Between the two filter lids on top of a pool robot lies a fixed panel, which surrounds the water outlet and carries the lids' hinges. Datum: robot's middle, x forward, y left, z above floor.

- Shell opening: ledge at z = 222, side edges at y = ±111. The top is a dome of 4,000 mm radius, crest z = 230.5.
- Shell posts for 3.5 mm screws: x = ±52, y = ±101, tops at z = 216.5.
- Lid edges: x = ±47.5, stepping out to ±56.5 near the middle.
- Hinge pins 3 x 30 mm along y, at x = ±30, z = 220, centred on y = ±80; the lids' arms are 24 mm wide. At 95° of opening the arms stop against the panel's underside, at its long edges.
- Outlet grille: radius 34.3, tapering to radius 10 at y = 47; top at z = 235.
- A hand loads an open lid with 30 N, 140 mm from its pins.
- Little water may bypass the filters at the lid seams.
- It must come off without removing the shell. Sun and pool water.

The panel is a 2.5 mm skin that follows the dome, injection moulded in ASA for the sun. Round the grille it rises to z = 234, so the outlet's edge does not stand up alone.

Each hinge pin is held near both ends by two ribs with their centres 27.4 mm apart, which leaves about 0.5 mm on each side of the lid's arm. The ribs run across nearly the whole panel, past both hinge axes, and stiffen the skin where an open lid loads it: the arms press up under its edge, about 17 mm from the pins, with 30 x 140 / 17 = about 250 N in all, and the pins pull the ribs down about as hard. Side pins in the tool form their 3.3 mm holes.

Lips 1.8 mm thick reach 4 mm out under the lid seams, over the middle 134 mm, and cover the direct way to the pump. The four screw feet also reach out under the lids: they are hidden when these are shut, and a screwdriver reaches them from above when they are open. Where the mould's halves shut on each other, at feet and lips, the edges lean 3.5°.

CAD program (build123d, mm):

```python
"""Centre panel."""

import math
from build123d import *

WALL = 2.5
DRAFT = 1
FINE_DRAFT = 0.6  # ribs, bosses and deep walls
SHUT_OFF = 3.5  # edges at which the halves of a mould shut on each other lean so far
CLEAR = {2.9: 3.2, 3.5: 3.9, 4.2: 4.6, 3: 3.4, 4: 4.5}
HINGE_X = 30
HINGE_Z = 220
HINGE_Y = 80
CROWN_Z, CROWN_R = 230.5, 4000  # the domed top
HATCH = [(171, 34, 200), (168, 76, 40), (134, 111, 35)]  # a quarter of the opening for lids and centre panel
HATCH_LEDGE_Z = 222
PANEL_EDGE = [(46, 130), (46, 45, 6), (55, 36, 6)]
PANEL_SCREWS, PANEL_SEAT_Z, PANEL_FOOT_W = (52, 101), 216.5, 8  # under the lids
SEAM_LIP_Z, SEAM_LIP_HALF, SEAM_LIP_W = (225, 226.8), 67, 4
LUG_T = 2.6
PIN_D = 3
PIN_L = 30
PIN_PLAY = 0.3
TETHER_Y = 47
GRILLE_R = 34.3
GRILLE_TAIL_R = 10
GRILLE_Z = (221, 235)
XZ = Plane.XZ
ADD, CUT, KEEP = Mode.ADD, Mode.SUBTRACT, Mode.INTERSECT
ORIGIN = [(0, 0)]
FAR = 400


def tan(degrees):
    return math.tan(math.radians(degrees))


def polar(radius, degrees):
    return radius * math.cos(math.radians(degrees)), radius * math.sin(math.radians(degrees))


def quarters(*points):
    """Each point in all four quarters."""
    return [(sx * x, sy * y) for x, y in points for sx in (1, -1) for sy in (1, -1)]


def about_x(corners):
    """An outline from its half at +y."""
    return [*corners, *[(x, -y, *r) for x, y, *r in reversed(corners) if y]]


def about_y(corners):
    """An outline from its half at +x."""
    return [*corners, *[(-x, y, *r) for x, y, *r in reversed(corners) if x]]


def oblong(width, height, radius=0, at=(0, 0), angle=0):
    """Corners of a rectangle; a radius of half its height makes it a slot."""
    points = [Vector(sx * width / 2, sy * height / 2).rotate(Axis.Z, angle) for sx, sy in ((1, 1), (-1, 1), (-1, -1), (1, -1))]
    return [(at[0] + p.X, at[1] + p.Y, radius) for p in points]


def outline(corners, level=0, inset=0, plane=Plane.XY):
    """A sketch through corners (x, y, radius) at a level over the plane, moved in all round by inset."""
    points = [Vector(c[0], c[1]) for c in corners]
    hand = math.copysign(1, sum(a.cross(b).Z for a, b in zip(points, points[1:] + points[:1])))
    turns = []
    for k, corner in enumerate(corners):
        a, b = (points[k] - points[k - 1]).normalized(), (points[(k + 1) % len(points)] - points[k]).normalized()
        point = points[k] + Vector(-a.Y - b.Y, a.X + b.X) * (hand * inset / (1 + a.dot(b)))
        bend = math.atan2(a.cross(b).Z, a.dot(b))
        radius = max(corner[2] - inset * hand * math.copysign(1, bend), 0.2) if len(corner) > 2 and corner[2] else 0
        reach = radius * math.tan(abs(bend) / 2)
        turns.append((point - a * reach, point + (b - a).normalized() * (radius / math.cos(bend / 2) - radius), point + b * reach))
    edges = []
    for (start, middle, end), following in zip(turns, turns[1:] + turns[:1]):
        if (end - start).length > 1e-6:
            edges.append(Edge.make_three_point_arc(start, middle, end))
        if (following[0] - end).length > 1e-6:
            edges.append(Edge.make_line(end, following[0]))
    return Face(Wire(edges)).moved(plane.offset(level).location)


def prism(corners, start, end, draft=0, inset=0, plane=Plane.XY, mode=ADD):
    """Extrudes an outline from one level to another, narrowing by the draft."""
    sketch = outline(corners, start, inset, plane)
    if draft:
        loft([sketch, outline(corners, end, inset + abs(end - start) * tan(draft), plane)], ruled=True, mode=mode)
    else:
        extrude(sketch, abs(end - start), plane.z_dir * math.copysign(1, end - start), mode=mode)


def pegs(d, start, end, at=ORIGIN, draft=FINE_DRAFT, plane=Plane.XY, mode=ADD):
    """Round bosses or holes, d across at the first level and narrowing by the draft toward the second."""
    height = abs(end - start)
    with Locations(*[plane.location * Pos(x, y, (start + end) / 2) * Rot(180 * (end < start), 0, 0) for x, y in at]):
        if draft:
            Cone(d / 2, d / 2 - height * tan(draft), height, mode=mode)
        else:
            Cylinder(d / 2, height, mode=mode)


def holes(d, start, end, at=ORIGIN, draft=0, plane=Plane.XY):
    pegs(d, start, end, at, draft, plane, CUT)


def drafted(corners, start, end, draft=FINE_DRAFT, inset=0, plane=Plane.XY):
    """The solid of prism(), for use in a pattern."""
    with BuildPart() as solid:
        prism(corners, start, end, draft, inset, plane)
    return solid.part


def crown(below=0):
    """The ball whose cap is the robot's top."""
    return Solid.make_sphere(CROWN_R - below, Plane((0, 0, CROWN_Z - CROWN_R), (0, 0, -1), (1, 0, 0)))


HATCH_PLAN = about_y([(x, -y, r) for x, y, r in reversed(HATCH)] + HATCH)
PANEL_PLAN = about_y(about_x(PANEL_EDGE))
GRILLE_SLOPE = math.asin((GRILLE_R - GRILLE_TAIL_R) / TETHER_Y)
GRILLE_TIP = GRILLE_R / math.sin(GRILLE_SLOPE)
TEARDROP = about_y([(0, GRILLE_TIP, GRILLE_TAIL_R), ((GRILLE_TIP + GRILLE_R) * math.tan(GRILLE_SLOPE), -GRILLE_R, GRILLE_R)])


def outlet_rim(inset=0):
    """The raised rim round the grille, or the hollow under it."""
    with BuildPart() as rim:
        loft([outline(TEARDROP, 226 - inset, -15), outline(TEARDROP, GRILLE_Z[1] - 1 - inset, -4 + 0.4 * inset)], ruled=True)
    return rim.part


pins = [(HINGE_X, HINGE_Z), (-HINGE_X, HINGE_Z)]
with BuildPart() as room:
    prism(HATCH_PLAN, 215, 235, DRAFT, 2.2)
    add(crown(WALL), mode=KEEP)
    add(outlet_rim(WALL))
with BuildPart() as lip:  # under the lids' seams, so that the pump draws little water there
    prism(PANEL_PLAN, *SEAM_LIP_Z, inset=-SEAM_LIP_W)
    prism(PANEL_PLAN, SEAM_LIP_Z[1], 228.6)
    prism(PANEL_PLAN, SEAM_LIP_Z[0], 229, inset=1.8, mode=CUT)
    prism(oblong(FAR, 2 * SEAM_LIP_HALF), SEAM_LIP_Z[0], 229, -SHUT_OFF, mode=KEEP)
with BuildPart() as panel:
    prism(HATCH_PLAN, HATCH_LEDGE_Z, 235, DRAFT, 0.4)
    prism(PANEL_PLAN, 200, 240, mode=KEEP)
    add(crown(), mode=KEEP)
    add(outlet_rim())
    add(room.part, mode=CUT)
    prism(TEARDROP, 225, 240, inset=-0.3, mode=CUT)
    add([drafted(oblong(9, 1.6, 0.8, polar(GRILLE_R + 2.3, a), a + 90), 226, 240, 0) for a in (30, 150, 210, 270, 330)], mode=CUT)
    add(lip.part)
    # feet that are screwed down from above with the lids open: the panel comes off to clear the impeller
    edge = PANEL_EDGE[0][0]
    for x, y in quarters(PANEL_SCREWS):
        s = math.copysign(1, x)
        with BuildPart():
            prism([(s * a, z) for a, z in ((edge - 2.4, PANEL_SEAT_Z), (edge + 11, PANEL_SEAT_Z), (edge + 11, PANEL_SEAT_Z + WALL), (edge + 0.1, PANEL_SEAT_Z + WALL), (edge - 0.1, 228), (edge - 2.6, 228))], -FAR, FAR, plane=XZ)
            prism(oblong(FAR, PANEL_FOOT_W, 0, (x, y)), PANEL_SEAT_Z, 229, -SHUT_OFF, mode=KEEP)
    holes(CLEAR[3.5], PANEL_SEAT_Z, PANEL_SEAT_Z + WALL, quarters(PANEL_SCREWS))
    # ribs that carry the hinge pins
    add([drafted(oblong(2 * edge - 3, LUG_T - 0.25, 0, (0, side * (HINGE_Y + s * (PIN_L - LUG_T) / 2))), HINGE_Z - 4.5, 228, -FINE_DRAFT) for s in (1, -1) for side in (1, -1)])
    for s in (1, -1):
        holes(PIN_D + PIN_PLAY, s * (HINGE_Y - PIN_L / 2 - 1), s * (HINGE_Y + PIN_L / 2 + 1), pins, plane=XZ)

result = panel.part
```
